We need the piece between a window robot's deck and the cap of its handle. It also lets out the fan's air.

Heights are from the glass, positions from the body's centre.
- Deck: a flat recess at z 81.5, a squarish oval of 85.1 x 45.5 mm. Air rises through a 47 mm round opening, cut to 40 mm across the body.
- Cap: an oval of 111 x 62 mm, seated at z 103.7. Its four bosses end at z 94, at (±32, ±9).
- Four 2.9 mm screws come up from under the deck into those bosses.
- The fan motor, 35.8 mm across, stands on the centre line up to z 102. Fingers must not reach it.

A hand hooks under the cap's overhang and may pull with 75 N while the suction is on. The exhaust is warm and damp. 50,000 a year.

The neck has to be a grip, a spacer and a grille, so I make it a hollow cup in ABS. It is injection moulded with 2 mm walls and a 2 mm floor.

It widens all the way from 45 mm at the foot to 62 mm at the rim. Fingers get a hollow to hook into, and the piece draws from a plain core and cavity.

Ten slanted slots on each side let the air out. They are 1.3 mm wide, too narrow for a finger, with 2 mm bars between them. Together they open 20 x 12.3 = 246 mm². A comb of blades on a slide forms each row.

Four posts rise from the floor to z 94 and meet the cap's bosses. The screws clamp deck, neck and cap in one stack, and a 75 N pull puts 19 N on each. The floor's opening repeats the deck's and leaves at least 2.1 mm round the motor.

The model, in CadQuery:

```python
"""Handle neck."""

import math
import cadquery as cq

DRAFT = 0.6  # degrees, on the posts and their screw holes
BOSS_D = 6
CLEAR_D = 3.4
HANDLE_FULL = 3.6
NECK_ROWS = [(81.5, 42.4, 22.6), (85.2, 43.1, 23), (88.9, 44.9, 23.9), (92.6, 49.2, 26.2), (96.3, 53.2, 28.8), (100, 55, 30.4), (103.7, 55.5, 31)]
NECK_Z = NECK_ROWS[0][0]
VENTS, VENT_PITCH, VENT_W, VENT_Z, VENT_SLANT = 10, 3.3, 1.3, (86, 95.6), 1.6
HANDLE_SCREWS, POST_TOP = [(x, y) for x in (-32, 32) for y in (-9, 9)], 94
THROAT = (47, 40)  # exhaust opening through deck and neck


def slope(degrees):
    return math.tan(math.radians(degrees))


def boss(spots, d, root, tip):
    """Round bosses or cored holes along z, d across at the tip and wider at the root."""
    wide = d / 2 + (tip - root) * slope(DRAFT)
    return cq.Workplane("XY", origin=(0, 0, root)).pushPoints(spots).circle(wide).extrude(tip - root, taper=DRAFT)


def on_oval(degrees, length, width):
    """A point of an oval between an ellipse and a rectangle."""
    full = lambda v: math.copysign(abs(round(v, 9)) ** (2 / HANDLE_FULL), v)
    return length * full(math.cos(math.radians(degrees))), width * full(math.sin(math.radians(degrees)))


OVAL_TURNS = [90 * k + t for k in range(4) for t in (0, 5, 19, 45, 71, 85)]


def oval(z, length, width):
    """A section of the handle."""
    points = [cq.Vector(*on_oval(t, length, width), z) for t in OVAL_TURNS]
    return cq.Wire.assembleEdges([cq.Edge.makeSpline(points, periodic=True, parameters=list(range(len(points) + 1)))])


def neck_body(depth=0.0):
    """The neck's outer body, or the room that much inside it."""
    rows = []
    for k, (z, length, width) in enumerate(NECK_ROWS):
        a, b = NECK_ROWS[max(k - 1, 0)], NECK_ROWS[min(k + 1, len(NECK_ROWS) - 1)]
        rows.append(oval(z, *(size - depth * math.hypot(1, (b[i] - a[i]) / (b[0] - a[0])) for i, size in ((1, length), (2, width)))))
    return cq.Workplane(obj=cq.Solid.makeLoft(rows))


def throat(height):
    return (
        cq.Workplane("XY", origin=(0, 0, NECK_Z))
        .circle(THROAT[0] / 2)
        .extrude(height)
        .intersect(cq.Workplane("XY", origin=(0, 0, NECK_Z)).rect(2 * THROAT[0], THROAT[1]).extrude(height))
    )


def vent_slots():
    """The slanted exhaust slots, right across the neck."""
    rise = VENT_Z[1] - VENT_Z[0]
    return (
        cq.Workplane("XZ")
        .center(VENT_SLANT / 2, sum(VENT_Z) / 2)
        .rarray(VENT_PITCH, 1, VENTS, 1)
        .slot2D(math.hypot(VENT_SLANT, rise), VENT_W, math.degrees(math.atan2(rise, VENT_SLANT)))
        .extrude(2 * NECK_ROWS[-1][2], both=True)
    )


def make_handle_neck():
    above_floor = cq.Workplane("XY", origin=(0, 0, NECK_Z + 2)).rect(200, 200).extrude(50)
    room = neck_body(2).intersect(above_floor)
    return (
        neck_body()
        .cut(room)
        .cut(vent_slots())
        .cut(throat(2.01))
        .union(boss(HANDLE_SCREWS, BOSS_D + 0.4, NECK_Z + 2, POST_TOP))
        .cut(boss(HANDLE_SCREWS, CLEAR_D, NECK_Z, POST_TOP))
    )


result = make_handle_neck()
```
